Every servo motor carries its ratings and serial number where a fitter can read them from above. The place is a painted, nearly flat face on an aluminium casting, free for 53 mm along the shaft, between a seam and the pockets for screw heads, and for 69 mm across it, up to a connector's pad. The connector's elbow swivels, and can reach out over this face. The face may reach 100 °C, oil mist settles on it, and no holes may be made in the casting; 20,000 are needed a year.

Without holes, the plate has to be glued. I use self-adhesive PET film, 0.2 mm thick, die-cut from the roll. It bears the 100 °C face and lies close to the paint, so there is little edge for oil to creep under. An etched metal plate would cost more and do no more here.

The size is 37 mm along the shaft and 48 mm across. In the 53 x 69 mm that are free, this leaves about 8 mm or more on every side, so the label can be placed by hand without meeting seam, pockets or pad. The corners are rounded 2 mm, since square ones lift first. The blank is cut without print, and each motor's own data is added afterwards.

As the motor is drawn, the connector's elbow points across the plate and its cap covers 14 mm of one corner; a cable plugged in there hides more than half of the plate from above. The elbow must be turned a quarter turn, toward the drive end, where it and its cable clear the plate.

CAD program (CadQuery, mm):

```python
"""Rating plate."""

import cadquery as cq

LABEL_T = 0.2
PLATE = (37, 48)

label = (
    cq.Workplane("XY")
    .rect(*PLATE)
    .extrude(LABEL_T)
    .edges("|Z")
    .fillet(2)
)

result = label
```
